This cover goes over a small vial gripper, whose hinge, spring and sensor leads must be kept from fingers.

Datum: the middle of the hinge pin; x right, y forward, z up.
- Gripper body: a plate from x = -5.7 to 26.8, y = -11.5 to -8.5, z = -11.4 to 11.2. A fixed finger runs down from it at x = -5.7 to 3, y = -11.5 to -5.8, well below the cover.
- Its boss ends at (22.4, 7.8, -7.5), for a 2.2 mm thread-forming screw from the front.
- Hinge pin: 12 mm long, along x. The cover must keep it from creeping out at either end.
- Moving jaw: x = -5.7 to 3, front at y = 6.2, reaching well below the cover. Its lower end swings forward; it needs 3°, and the cover must stop it before 10°.
- The robot arm's face is at y = -12.5, and the cover slides up and down past it.
- The top of a held vial is at z = -31.5.
- 3,000 a year.

The cover is a small box, open at the rear, that slides on from the front and is held by one screw in its face. I mould it in PC-ABS with 1.7 mm walls. It starts level with the back of the gripper's plate, so it passes the arm with 1 mm to spare.

The jaw's lower end swings out as far as the face, so the face is cut away in front of it. The upper edge of that window lies 11.4 mm below the pin, and the jaw meets the face there at 7.7°. Beside the left wall the window runs on up to the roof as a slot 3.2 mm wide, too narrow for a finger, so that wall hangs from the roof alone. The cover is thus the opening stop.

The left wall and a short rib inside the face stand 0.2 and 0.4 mm from the pin's ends and shut it in.

On the left the wall runs down beside the fingers as a cheek, ending 6.6 mm above a held vial. The cheek is only 1.5 mm thick and would bend under a hard knock, but it lands on the jaw after about half a millimetre. A small tab stands on top.

The part in FreeCAD (millimetres):

```python
"""Gripper cap. The axes run as in the brief, but the middle of the hinge pin lies at (-13.9, 95.5, 180)."""

import math
import FreeCAD as App
import Part
from FreeCAD import Vector

SHUT_OFF = 3  # the lean of an edge at which a mould's halves shut on each other
CAP_X0, CAP_X1, CAP_Z0, CAP_Z1, CAP_REAR, CAP_FRONT, CAP_T = -21.7, 15, 166.5, 194, 84, 105, 1.7
CAP_TAB, CAP_CHEEK_Z, CAP_SLOT_X, CAP_SCREW, CAP_KEYHOLE = (-10.4, 0, 162.6), 155.5, -16.8, (8.5, 172.5), (7.2, 179)
CAP_CORNER_R, CAP_HEM, CAP_RECESS = 0.8, 155.1, 0.45  # its inside corners, its cheek's lower edge at the rear, and the recess under its floor
CAP_PIP, CAP_PIP_H = (-20.5, -17.5, 95, 100), 2  # a small tab on its top: from and to in x and in y
LEAD_IN = 0.8
CLAW_Z0 = 137.3
CLAW_Z1 = 141.8
CLAW_TIP = -24.5
CLAW_HEEL = -13.2
JAW_X0 = -19.6
JAW_X1 = -10.9
FINGER = [(JAW_X0, CAP_CHEEK_Z), (-17.4, CAP_CHEEK_Z), (-17.3, 148), (-18.6, CLAW_Z1), (CLAW_TIP, CLAW_Z1), (CLAW_TIP + 0.7, CLAW_Z0), (CLAW_HEEL - LEAD_IN, CLAW_Z0),
          (CLAW_HEEL, CLAW_Z0 + 2 * LEAD_IN), (JAW_X1, 168.6)]
PIVOT_X = -13.9
PIVOT_Y = 95.5
PIVOT_Z = 180
PIVOT_L = 12


def rectangle(u0, u1, v0, v1):
    return [(u0, v0), (u1, v0), (u1, v1), (u0, v1)]


def polygon_face(points):
    return Part.Face(Part.makePolygon(points + points[:1]))


def drafted(points, y0, y1, angle=0):
    """A square-cornered, anticlockwise outline in x and z drawn out from y0 to y1, the walls leaning in by the angle."""
    inset = abs(y1 - y0) * math.tan(math.radians(angle))
    near = [Vector(x, y0, z) for x, z in points]
    far = []
    for before, here, after in zip(near[-1:] + near[:-1], near, near[1:] + near[:1]):
        way = (here - before).normalize() + (after - here).normalize()
        far.append(Vector(here.x - inset * way.z, y1, here.z + inset * way.x))
    walls = [polygon_face([near[i - 1], near[i], far[i], far[i - 1]]) for i in range(len(near))]
    return Part.Solid(Part.Shell([polygon_face(near), polygon_face(far)] + walls))


def pip():
    """The small tab on the cap's top, its walls leaning in by 8 degrees and its corners rounded"""
    x0, x1, y0, y1 = CAP_PIP
    z0, height, r = CAP_Z1 - 0.5, CAP_PIP_H + 0.5, 0.6
    z1, inset = z0 + height, height * math.tan(math.radians(8))
    along_y = polygon_face([Vector(x0, y0 + r, z0), Vector(x1, y0 + r, z0), Vector(x1 - inset, y0 + r, z1), Vector(x0 + inset, y0 + r, z1)])
    along_x = polygon_face([Vector(x0 + r, y0, z0), Vector(x0 + r, y1, z0), Vector(x0 + r, y1 - inset, z1), Vector(x0 + r, y0 + inset, z1)])
    body = along_y.extrude(Vector(0, y1 - y0 - 2 * r, 0))
    parts = [along_x.extrude(Vector(x1 - x0 - 2 * r, 0, 0))]
    centres = [(x1 - r, y1 - r), (x0 + r, y1 - r), (x0 + r, y0 + r), (x1 - r, y0 + r)]
    for i, (x, y) in enumerate(centres):
        centre = Vector(x, y, z0)
        corner = Part.makeCone(r, r - inset, height, centre, Vector(0, 0, 1), 90)
        parts.append(corner.rotated(centre, Vector(0, 0, 1), 90 * i))
    return body.multiFuse(parts).removeSplitter()


def keyhole(y, length):
    """A round hole of radius 1.7 with a slot of 7 x 1.4 across it, turned by 55 degrees"""
    turn = math.radians(55)
    r, half, end = 1.7, 0.7, 7 / 2 - 0.7
    w = math.sqrt(r ** 2 - half ** 2)  # where the slot's sides meet the round hole

    def at(u, v):
        return Vector(CAP_KEYHOLE[0] + u * math.cos(turn) - v * math.sin(turn), y,
                      CAP_KEYHOLE[1] + u * math.sin(turn) + v * math.cos(turn))

    edges = [
        Part.Arc(at(end, -half), at(end + half, 0), at(end, half)).toShape(),
        Part.LineSegment(at(end, half), at(w, half)).toShape(),
        Part.Arc(at(w, half), at(0, r), at(-w, half)).toShape(),
        Part.LineSegment(at(-w, half), at(-end, half)).toShape(),
        Part.Arc(at(-end, half), at(-end - half, 0), at(-end, -half)).toShape(),
        Part.LineSegment(at(-end, -half), at(-w, -half)).toShape(),
        Part.Arc(at(-w, -half), at(0, -r), at(w, -half)).toShape(),
        Part.LineSegment(at(w, -half), at(end, -half)).toShape(),
    ]
    return Part.Face(Part.Wire(edges)).extrude(Vector(0, length, 0))


def gripper_cap_skin():
    x0, x1, low = CAP_TAB
    front = [(CAP_X0, CLAW_Z1), (x0, CLAW_Z1), (x0, low), (x1, low), (x1, CAP_Z0), (CAP_X1, CAP_Z0), (CAP_X1, CAP_Z1), (CAP_X0, CAP_Z1)]
    skin = drafted(front, CAP_REAR, CAP_FRONT, 0.6)
    skin = skin.common(drafted(rectangle(CAP_X0 - 5, CAP_X1 + 5, CAP_HEM, CAP_Z1 + 5), CAP_REAR, CAP_FRONT, SHUT_OFF)).removeSplitter()
    skin = skin.makeFillet(0.8, [e for e in skin.Edges if e.CenterOfMass.z > CAP_Z1 - 0.5 and e.CenterOfMass.y > CAP_REAR + 1])
    skin = skin.fuse(pip()).removeSplitter()
    start, length = CAP_FRONT - CAP_T - 1, CAP_T + 2
    screw = Part.makeCylinder(1.2, length, Vector(CAP_SCREW[0], start, CAP_SCREW[1]), Vector(0, 1, 0))
    return skin.cut(screw).cut(keyhole(start, length))


def under_cap():
    """The room under the cap's floor, behind the tab of its face"""
    (x0, x1, _), front = CAP_TAB, CAP_FRONT - CAP_T
    leaning = drafted(rectangle(x0 - 3, x1 + 1.2, CAP_HEM, CAP_Z1), CAP_REAR, front, SHUT_OFF)
    return leaning.common(drafted(rectangle(CAP_X0, CAP_X1, CLAW_Z1, CAP_Z0 + CAP_RECESS), CAP_REAR, front, 0.6))


x0, x1, _ = CAP_TAB
left, right, top, floor = CAP_X0 + CAP_T - 0.2, CAP_X1 - CAP_T, CAP_Z1 - CAP_T, CAP_Z0 + CAP_T
inside = [(left, CLAW_Z1), (x0 + 0.5, CLAW_Z1), (x0 + 0.5, floor), (right, floor), (right, top), (left, top)]

room = drafted(inside, CAP_REAR, CAP_FRONT - CAP_T, 0.6)
corners = []
for e in room.Edges:
    c = e.CenterOfMass
    if c.y > CAP_REAR + 1 and (c.z > floor + 1 or c.z > floor - 0.1 and c.x > x1):
        corners.append(e)
room = room.makeFillet(CAP_CORNER_R, corners)

# the jaw shows through the face
window = drafted(inside, CAP_REAR, CAP_FRONT, 0.6)
window = window.makeFillet(CAP_CORNER_R, [e for e in window.Edges if e.CenterOfMass.x < left + 1 and e.CenterOfMass.z > top - 1])
window = window.common(drafted([(CAP_X0, CLAW_Z1), (x0 + 0.3, CLAW_Z1), (x0 + 0.3, FINGER[-1][1]), (CAP_SLOT_X, FINGER[-1][1]), (CAP_SLOT_X, CAP_Z1), (CAP_X0, CAP_Z1)], CAP_REAR, CAP_FRONT))

cap = gripper_cap_skin()
for hollow in (room, under_cap(), window):
    cap = cap.cut(hollow).removeSplitter()
pin_end = PIVOT_X + PIVOT_L / 2 + 0.3  # this rib and the cheek shut the pivot pin in
rib = drafted(rectangle(pin_end, pin_end + 1.2, PIVOT_Z - 3, PIVOT_Z + 3), CAP_FRONT - CAP_T, PIVOT_Y - 1.5, 0.6)
cap = cap.fuse(rib).removeSplitter()

result = cap
Part.show(result)
```
